Design the upright shaft on which a player's screen swivels by 180°. It ties the hinge together and turns with the screen.

- Datum: top face of the hinge yoke's base; sizes run downward.
- Yoke: 1.52 mm thick, hole 8.06 mm with two flats 6.56 apart. The shaft must sit tight here.
- Then a loose tube post 7.8 long (8.11 bore), a fixed plate 1.52 thick (8.2 bore), and a stop washer 1.52 thick with the same keyed hole as the yoke, but an easy fit.
- Last, two disc springs, 1.42 mm together, and an M8 × 1 nut 4 mm high.
- Spring pull: 410 N. Torque at the end stops: 1.47 N m.
- A cable in sleeving of 4.8 mm outside diameter passes through the middle; the sleeving should stay put.
- Free height above the yoke's base: 2 mm.
- 100,000 needed each year.

The cable needs a hollow shaft and the washers need a keyed one, so I turn it from free-cutting steel, drill it 4.6 mm through and mill two flats. The bore grips the soft sleeving by 0.2 mm.

A 9.8 × 1 mm head takes the springs' pull on the yoke. Just under it, over the yoke's 1.52 mm, the shaft is fuller: 8.15 mm with flats 6.65 apart, a 0.09 mm press fit. Below that it is 8.0 mm with flats 6.5 apart, so the post, plate and washer slide on.

The stack adds up to 17.8 mm and the shaft is 18.1 long, so the nut is fully engaged. The M8 × 1 thread covers the last 5.4 mm, which starts just below the stop washer and leaves that on plain metal.

The weakest section is the thread with its bore and flats, about 19 mm². At 410 N it carries 22 MPa.

The part in CadQuery (millimetres):

```python
"""Swivel shaft."""

import cadquery as cq

PLATE_T = 1.52
SWIVEL_D = 8
SWIVEL_BORE = 4.6
SWIVEL_FLAT = 3.25
SWIVEL_HEAD = (9.8, 1)
SWIVEL_L = 18.1
SWIVEL_SEAT = 0.075


def flats(body, y, z0, z1):
    """Cuts a flat on either side of the body, at y and -y, from z0 down to z1."""
    middle = (head + y) / 2
    return (
        body.copyWorkplane(cq.Workplane("XY", origin=(0, 0, z0)))
        .pushPoints([(0, -middle), (0, middle)])
        .rect(2 * head, head - y)
        .cutBlind(z1 - z0)
    )


r, b, (head, h) = SWIVEL_D / 2, SWIVEL_BORE / 2, SWIVEL_HEAD
shaft = (
    cq.Workplane("XZ")
    .polyline([
        (b, h),
        (head / 2, h),
        (head / 2, 0),
        (r + SWIVEL_SEAT, 0),
        (r + SWIVEL_SEAT, -PLATE_T),
        (r, -PLATE_T),
        (r, 0.5 - SWIVEL_L),
        (r - 0.5, -SWIVEL_L),
        (b, -SWIVEL_L),
    ])
    .close()
    .revolve(360, (0, 0, 0), (0, 1, 0))
)
shaft = flats(shaft, SWIVEL_FLAT + SWIVEL_SEAT, 0, -PLATE_T)
shaft = flats(shaft, SWIVEL_FLAT, -PLATE_T, -SWIVEL_L)

result = shaft
```
